This is the top of the spinning bell of a drone motor. It joins the magnet ring, the shaft and the propeller.

Depths in mm below its top face, all on the motor's axis:
- A steel ring, 62 outside and 58 bore, starts at 8.
- Sixteen magnets inside the ring, 7.5 wide and 2.6 thick, start at 10.5 and must be evenly spaced.
- A pressed shaft, 6.03 across, has a head 7.4 across and 1.3 thick that must not stand proud.
- The upper bearing's inner ring, 8.9 across, is at 8.5 and is clamped by this part.
- Still coils reach up to 7.5, out to a radius of 24.2.
- The still stator core, 52 across, reaches up to 10.5.
- The propeller is held by two M3 screws 13 apart, which reach 4.5 deep.
- Thrust 85 N upwards, torque up to 3.5 N m, 12,000 rpm.
- It should move cooling air up through the coils and down past the magnets.
- 1,000 a year.

Everything on this part must run true at 12,000 rpm, so it is turned from 7075-T6 bar, with the spigot for the ring and the shaft's bore cut in one chucking. Milling then adds the vanes, the magnet pockets and the threads.

The spigot is 0.08 mm larger than the ring's 58 mm bore, and the 6 mm shaft bore is 0.03 mm under the shaft: both are press fits. The shaft's head sits in a recess 1.5 mm deep and takes the thrust. Below the boss a collar, 8.5 mm across, reaches down to the bearing's inner ring and touches nothing else.

Under a 2 mm top web, six vanes stand 4 mm high and end 1.5 mm above the coils. They throw air outwards, which draws more up through the windings. The skirt below is cut into sixteen pockets, 7.7 mm wide. The fingers between them space the upper ends of the 7.5 mm magnets while they are bonded. The 19 mm boss has 6 mm of thread, of which the propeller screws fill 4.5 mm.

CAD program (CadQuery, mm):

```python
"""Rotor cover. The bell's top: a spigot for the ring, fingers that space the magnets, and vanes that draw air up through the coils and drive it down past the magnets.
z = 0 is the motor's foot, and z points up; the top face is at z = 37."""

import cadquery as cq

MOTOR_D, MOTOR_H, CROWN_D, CROWN_H, CROWN_R = 62, 37, 54, 6, 6.5
TOWER_H = 28.5
BEARING_BORE = 6
RING_BORE = 58
RING_TOP = 29
POLES = 16
MAGNET_H = 15
MAGNET_Z = 11.5
SKIRT_BORE, FINGER_H, POCKET_W = 54, 2, 7.7
BELL_WEB, BOSS_D, BOSS_H, COLLAR_D = 2, 19, 6, 8.5
FAN_D, VANES, VANE_T, VANE_R = 53, 6, 1.6, 3.1
HEAD_SEAT_D = 7.8
HEAD_SEAT_H = 1.5
HEAD_Z = MOTOR_H - HEAD_SEAT_H
RING_PRESS = 0.08
LEAD_IN = 0.3
HUB_SCREW_R = 6.5
HUB_SCREWS = [(0, HUB_SCREW_R), (0, -HUB_SCREW_R)]
FINGER_Z, BOSS_Z, SPIGOT_R = MAGNET_Z + MAGNET_H - FINGER_H, MOTOR_H - BOSS_H, (RING_BORE + RING_PRESS) / 2
COVER_SEAT = [(BEARING_BORE / 2, HEAD_Z - LEAD_IN), (BEARING_BORE / 2 + LEAD_IN, HEAD_Z), (HEAD_SEAT_D / 2, HEAD_Z), (HEAD_SEAT_D / 2, MOTOR_H)]
COVER_CROWN = [(CROWN_D / 2, MOTOR_H), (MOTOR_D / 2, MOTOR_H - CROWN_H)]
COVER_SPIGOT = [(MOTOR_D / 2, RING_TOP), (SPIGOT_R, RING_TOP), (SPIGOT_R, FINGER_Z + LEAD_IN), (SPIGOT_R - LEAD_IN, FINGER_Z)]
COVER_INSIDE = [(SKIRT_BORE / 2, FINGER_Z), (SKIRT_BORE / 2, BOSS_Z), (COLLAR_D / 2, BOSS_Z), (COLLAR_D / 2, TOWER_H), (BEARING_BORE / 2, TOWER_H)]


def fan_pockets():
    """The rooms between the vanes."""
    return (
        cq.Sketch()
        .circle(FAN_D / 2)
        .circle(BOSS_D / 2, mode="s")
        .parray(FAN_D / 2, 0, 360, VANES)
        .rect(FAN_D, VANE_T, mode="s")
        .reset()
        .vertices()
        .fillet(VANE_R)
        .reset()
    )


cover = (
    cq.Workplane("XZ")
    .moveTo(*COVER_CROWN[0])
    .radiusArc(COVER_CROWN[1], CROWN_R)
    .polyline([*COVER_SPIGOT, *COVER_INSIDE, *COVER_SEAT], includeCurrent=True)
    .close()
    .revolve(360, (0, 0, 0), (0, 1, 0))
)
cover = cover.cut(
    cq.Workplane("XY", origin=(0, 0, BOSS_Z))
    .placeSketch(fan_pockets())
    .extrude(BOSS_H - BELL_WEB)
)
cover = cover.cut(
    cq.Workplane("XY", origin=(0, 0, FINGER_Z))
    .polarArray(RING_BORE / 2, 0, 360, POLES)
    .rect(POCKET_W, POCKET_W)
    .extrude(FINGER_H)
)
cover = cover.cut(
    cq.Workplane("XY")
    .pushPoints(HUB_SCREWS)
    .circle(3 / 2)
    .extrude(MOTOR_H + 1)
)

result = cover
```
